This is the front housing of a pneumatic magnetic gripper; a magnet inside it pulls steel sheet through its face. Distances run forward from the seam with the body.

- Magnet pack: 23.4 mm across, 16 mm long, front edge rounded to 0.8 mm, front end stopping at 22.3 mm after a 20 mm stroke. Each 0.1 mm more between magnet and sheet costs 5 N.
- Two split bearing rings for the pack, 25.76 x 2.5 mm.
- Piston's stop washer, 30.5 mm across, lands 1.8 mm inside the body's 32 mm bore with up to 483 N of air thrust.
- Soft tread ring: seats at 15 mm, touches the sheet at 24 mm; bore 34.3 mm, bead 33.3 x 1.9 mm at its rear, front opening 26 mm.
- Seam: body 40 mm square with 3.8 mm corner chamfers; O-ring 33 x 1.5; four M3 screws on a 30 mm square, 7 mm deep; 2.5 x 8 dowel at (11.2, -17.2).
- At 7.5 mm: G1/8 port on top, two M4 threads 12 mm apart in each side.
- 6 bar on every release, proof 9 bar. Yearly need 3,000.

The field has to pass through the face, so the metal is non-magnetic 6061-T6 and the wall is only 1.1 mm thick. As a clamped disc over the 24 mm pocket it sees 0.75 x 0.6 x 12²/1.1² = 54 MPa at 6 bar and 80 MPa at proof. A 1.2 mm radius eases the corner. The face ends 0.3 mm behind the tread, so the soft ring touches first.

The pocket's two bearing grooves lie before and behind the port, so no bearing crosses the hole. The port is drilled and tapped right through into the pocket.

A spigot centres the head in the body, and its end takes the stop washer. The O-ring groove is 1.15 mm deep and squeezes the 1.5 mm cord by 23%.

Nose, pocket and spigot are round, so the head is turned from bar, then milled square, drilled and tapped. It is hard anodised outside; the pocket stays bare.

The model, in build123d:

```python
"""Head. z runs rearward from the front face of the 40 mm square: the seam is at z = 15 and the nose ends at z = -8.7. y points to the port."""

from math import radians, tan
from build123d import *

SIDE = 40
CORNER = 3.8  # chamfer of the four long edges
HEAD_L = 15
END_BREAK = 0.3
SEAM_BREAK = 0.2
DRILL_POINT = 140
TAP_LEAD = 2  # pitches by which a tap's tip runs ahead of its full thread
PORT_D = 9.728
PORT_CORE = 8.8
PORT_MOUTH = 10.3
FRONT_STATION = 7.5  # front port and side threads, from the head's front face
FRONT_TAP_L, FRONT_PORT_L = 11, 12.5  # drilled and tapped right through into the pocket
M4_D = 4
M4_PITCH = 0.7
M4_CORE = 3.3
SIDE_SPAN = 12
SIDE_MOUTH = 4.6
SIDE_THREAD_L, SIDE_DRILL_L = 5, 7.5
SIDE_TAP_L = SIDE_THREAD_L + TAP_LEAD * M4_PITCH
SIDES = (-1, 1)  # the far side repeats the near side's threads
M3_D = 3
M3_CORE = 2.5
TIE_SPAN = 30
TIE_MOUTH, TIE_THREAD_L, TIE_DRILL_L = 3.4, 8.5, 10
DOWEL_AT = (11.2, -17.2)
DOWEL_PRESS_D = 2.48
DOWEL_SEAT_L, DOWEL_ROOM_L, DOWEL_MOUTH = 4, 5, 3.1
DOWEL_DRILL_D = 2.3
LEAD_ANGLE = 30
SPIGOT_D, SPIGOT_L, SPIGOT_BREAK = 31.9, 1.8, 0.2  # leaves room for the anodising
SEAM_GROOVE_D, SEAM_GROOVE_HOLE, SEAM_GROOVE_L = 36.4, 32.3, 1.15  # for the O-ring between head and body
POCKET_D, POCKET_R = 24, 1.2
FACE_WALL = 1.1
GUIDE_GROOVE_D, GUIDE_GROOVE_W, GUIDE_GROOVES = 25.8, 2.65, (-1, 13.2)
NOSE_D, NOSE_L = 26, 8.7
NOSE_BREAK = 0.3
COLLAR_D, COLLAR_L, COLLAR_LEAD = 34.5, 5.5, 1.2  # carries the friction ring
NECK_D, NECK_L = 33.3, 2  # groove for the ring's bead
MAGNET_D = 23.4
TIES = [(x * TIE_SPAN / 2, y * TIE_SPAN / 2) for x, y in ((1, 1), (-1, 1), (-1, -1), (1, -1))]
SIDE_ROWS = (-SIDE_SPAN / 2, SIDE_SPAN / 2)
LEAD_SLOPE = tan(radians(LEAD_ANGLE))
REAR = (0, 0, 1)
TOP = (0, 1, 0)


def revolved(points):
    """A solid of revolution about z, from the corners (radius, z) of its half section."""
    with BuildPart() as part:
        with BuildSketch(Plane.XZ):
            with BuildLine():
                Polyline(*points, close=True)
            make_face()
        revolve(axis=Axis.Z)
    return part.part


def point_length(d, angle=DRILL_POINT):
    return d / 2 / tan(radians(angle / 2))


def hole(at, out, d, depth, mouth=0, step=None, flat=False):
    """The room of a hole in the face that looks along out: countersunk to mouth, and tapped, reamed or counterbored to step = (diameter, length)."""
    top = step[0] if step else d
    points = [(0, 0)] + ([(mouth / 2, 0), (top / 2, (top - mouth) / 2)] if mouth else [(top / 2, 0)])
    if step:
        points += [(top / 2, -step[1]), (d / 2, -step[1])]
    points += [(d / 2, -depth), (0, -depth - (0 if flat else point_length(d)))]
    return Plane(origin=at, z_dir=out).location * revolved(points)


def block(length, front_break, rear_break):
    """The chamfered square that head and body share."""
    with BuildPart() as part:
        with BuildSketch() as section:
            Rectangle(SIDE, SIDE)
            chamfer(section.vertices(), CORNER)
        extrude(amount=length)
        chamfer(part.edges().group_by(Axis.Z)[0], front_break)
        chamfer(part.edges().group_by(Axis.Z)[-1], rear_break)
    return part.part


def station(z, tap_length, depth):
    """One air port, and the side threads in line with it. Threads are drawn to the tap's tip."""
    port = hole((0, SIDE / 2, z), TOP, PORT_CORE, depth, PORT_MOUTH, (PORT_D, tap_length), flat=True)
    threads = [hole((s * SIDE / 2, y, z), (s, 0, 0), M4_CORE, SIDE_DRILL_L, SIDE_MOUTH, (M4_D, SIDE_TAP_L))
               for s in SIDES for y in SIDE_ROWS]
    return [port, *threads]


def annulus(d, bore, z, length):
    """A plain ring from z rearward: the room of a groove."""
    return revolved([(bore / 2, z), (d / 2, z), (d / 2, z + length), (bore / 2, z + length)])


end, floor = HEAD_L + SPIGOT_L, FACE_WALL - NOSE_L
spigot, collar, pocket = SPIGOT_D / 2, COLLAR_D / 2, POCKET_D / 2
with BuildPart() as room:
    add(revolved([(0, end), (pocket + SPIGOT_BREAK, end), (pocket, end - SPIGOT_BREAK), (pocket, floor), (0, floor)]))
    fillet(room.edges().filter_by(GeomType.CIRCLE).sort_by(Axis.Z)[0], POCKET_R)
with BuildPart() as head:
    add(block(HEAD_L, END_BREAK, SEAM_BREAK))
    # Nose: gripping face, collar and the groove for the ring's bead
    add(revolved([(0, 0), (NECK_D / 2, 0), (NECK_D / 2, -NECK_L), (collar, -NECK_L), (collar, COLLAR_LEAD - COLLAR_L),
                  (collar - COLLAR_LEAD * LEAD_SLOPE, -COLLAR_L), (NOSE_D / 2, -COLLAR_L), (NOSE_D / 2, NOSE_BREAK - NOSE_L),
                  (NOSE_D / 2 - NOSE_BREAK, -NOSE_L), (0, -NOSE_L)]))
    # Spigot, on whose end the front damper lands, and the O-ring's groove round it
    add(revolved([(0, HEAD_L), (spigot, HEAD_L), (spigot, end - SPIGOT_BREAK), (spigot - SPIGOT_BREAK, end), (0, end)]))
    add(annulus(SEAM_GROOVE_D, SEAM_GROOVE_HOLE, HEAD_L - SEAM_GROOVE_L, SEAM_GROOVE_L), mode=Mode.SUBTRACT)
    # Pocket for the magnets, with the grooves of their guide rings
    add(room.part, mode=Mode.SUBTRACT)
    add([annulus(GUIDE_GROOVE_D, MAGNET_D, z, GUIDE_GROOVE_W) for z in GUIDE_GROOVES], mode=Mode.SUBTRACT)
    # Release port and the side threads
    add(station(FRONT_STATION, FRONT_TAP_L, FRONT_PORT_L), mode=Mode.SUBTRACT)
    # Screw threads and dowel hole
    add([hole((x, y, HEAD_L), REAR, M3_CORE, TIE_DRILL_L, TIE_MOUTH, (M3_D, TIE_THREAD_L)) for x, y in TIES], mode=Mode.SUBTRACT)
    add(hole((*DOWEL_AT, HEAD_L), REAR, DOWEL_DRILL_D, DOWEL_ROOM_L, DOWEL_MOUTH, (DOWEL_PRESS_D, DOWEL_SEAT_L)), mode=Mode.SUBTRACT)

result = head.part
```
